The fixed outer part of a lifting camera mast on a tracked robot. Heights are from its lower end, which is joined for good to an aluminium foot plate.

- A 110 mm square tube slides inside it and rises 300 mm. It is guided at 755 mm by adjustable M16 × 1 plugs, two per side, 60 mm apart. Eight more such plugs, in the sliding tube's lower end, run on this part's inner walls from 279 to 579 mm, 30 mm either side of centre.
- The lift actuator pushes with 500 N on a cross pin at 224 mm, 15 mm forward of centre. An M5 countersunk screw holds one end of the pin and an M5 set screw the other.
- Sheet cladding fits round a 140 mm square. M4 screws front and rear: 329 (±46), 477 (±49), 625 (±52), 757 (±55). At the sides: 652 and 708, central.
- Top end at 771 mm, closed by a wiper.
- Side load 250 N, 1,160 mm above the foot.
- Outdoors; 100 a year.

Cladding and sliding tube set the outside and the room within, so I look for a stock section: 140 mm square tube with 4 mm walls. The side load gives 250 × 1.16 = 290 N m at the foot, and with a section modulus of 96 cm³ that is 3 MPa. Strength is no issue. The wall is there to hold threads.

In 4 mm an M16 × 1 plug has four turns and an M4 screw nearly six, so no nuts are needed inside, where nobody could reach them. Since the plugs adjust, the tube can stay as extruded, with its normal spread in width. The lower plugs run past the nearest cladding screws with 6 mm to spare.

6063-T6 is the usual alloy for such tube and welds to the foot. The low stress allows for softening at the weld. The tube is sawn to 771 mm, drilled and tapped. The pin's screw hole is countersunk on one side, so its head lies flush with the tube. The opposite hole is tapped for the set screw.

The part in build123d (millimetres):

```python
"""Mast column. x points forward; z counts from the ground, so the tube's lower end lies at z = 361."""

import math
from functools import cache
from build123d import *

def polar(radius, angle, about=(0, 0)):
    return about[0] + radius * math.cos(math.radians(angle)), about[1] + radius * math.sin(math.radians(angle))


def corners_of(length, width, about=(0, 0)):
    return [(about[0] + i * length / 2, about[1] + j * width / 2) for i, j in ((-1, -1), (1, -1), (1, 1), (-1, 1))]


CLEAR = {3: 3.4, 4: 4.5, 5: 5.5, 6: 6.6, 8: 9, 10: 11, 12: 13, 16: 18}
HULL_TOP = 345
LID = 6
LID_GASKET = 2
LID_TOP = HULL_TOP + LID_GASKET + LID
MAST_TOP = 1156
COLUMN = 140
COLUMN_WALL = 4
MAST_FOOT = 8
COLUMN_START, COLUMN_END = LID_TOP + MAST_FOOT, MAST_TOP - 24
CLADDING_SCREWS, CLADDING_SIDE_SCREWS = [(46, 690), (49, 838), (52, 986), (55, 1118)], (1013, 1069)
LIFT_START = 624
GUIDE = 16
GUIDE_APART = 60
GUIDE_Z = (LIFT_START + 16, COLUMN_END - 16)
LOWER_GUIDES, UPPER_GUIDES = ([(way * GUIDE_APART / 2, z) for way in (-1, 1)] for z in GUIDE_Z)
LIFT_PINS = (585, 990)
LIFT_OFFSET = 15
DOWN = (Align.CENTER, Align.CENTER, Align.MAX)


def outline(points, plane=Plane.XY):
    """A sketch through corners (x, y) or (x, y, radius)."""
    spots, runs = [Vector(p[:2]) for p in points], []
    for k, (corner, spot) in enumerate(zip(points, spots)):
        back, on = ((other - spot).normalized() for other in (spots[k - 1], spots[(k + 1) % len(spots)]))
        half, radius = math.radians(back.get_angle(on) / 2), sum(corner[2:])
        leg, crown = radius / math.tan(half), radius / math.sin(half) - radius
        runs.append([spot + back * leg, spot + (back + on).normalized() * crown, spot + on * leg] if radius else [spot])
    edges = []
    for run, following in zip(runs, runs[1:] + runs[:1]):
        edges += [Edge.make_three_point_arc(*run)] if len(run) > 1 else []
        edges.append(Edge.make_line(run[-1], following[0]))
    with BuildSketch(plane) as sketch:
        make_face(edges)
    return sketch.sketch


def slab(points, thickness, plane=Plane.XY, mode=Mode.ADD):
    """Extrudes an outline along its plane's normal."""
    extrude(outline(points, plane), amount=thickness, dir=plane.z_dir, mode=mode)


def rounded(length, width, radius, about=(0, 0)):
    return [(*p, radius) for p in corners_of(length, width, about)]


def drilled(plane, points, diameter, depth):
    """Plain holes that go into the face at plane."""
    with Locations(plane), Locations(*points):
        Cylinder(diameter / 2, depth, align=DOWN, mode=Mode.SUBTRACT)


def wall_of(width, angle):
    """One outer face of an upright square tube; its y is the height."""
    return Plane((*polar(width / 2, angle), 0), (*polar(1, angle + 90), 0), (*polar(1, angle), 0))


def countersunk(plane, points, size, depth):
    with Locations(plane), Locations(*points):
        Cylinder(CLEAR[size] / 2, depth, align=DOWN, mode=Mode.SUBTRACT)
        Cone(0, 1.12 * size, 1.12 * size, align=DOWN, mode=Mode.SUBTRACT)


def square_tube(width, start, end):
    slab(rounded(width, width, 2), end - start, Plane.XY.offset(start))
    slab(corners_of(width - 2 * COLUMN_WALL, width - 2 * COLUMN_WALL), end - start, Plane.XY.offset(start), Mode.SUBTRACT)


def guide_and_pin_holes(width, guides, pin_z):
    for angle in (0, 90, 180, 270):
        drilled(wall_of(width, angle), guides, GUIDE, COLUMN_WALL)
    countersunk(wall_of(width, 270), [(LIFT_OFFSET, pin_z)], 5, COLUMN_WALL)
    drilled(wall_of(width, 90), [(-LIFT_OFFSET, pin_z)], 5, COLUMN_WALL)


@cache
def make_mast_column():
    with BuildPart() as column:
        square_tube(COLUMN, COLUMN_START, COLUMN_END)
        guide_and_pin_holes(COLUMN, UPPER_GUIDES, LIFT_PINS[0])
        for angle in (0, 180):
            drilled(wall_of(COLUMN, angle), [(way * y, z) for y, z in CLADDING_SCREWS for way in (-1, 1)], 4, COLUMN_WALL)
            drilled(wall_of(COLUMN, angle + 90), [(0, z) for z in CLADDING_SIDE_SCREWS], 4, COLUMN_WALL)
    return column.part


result = make_mast_column()
```
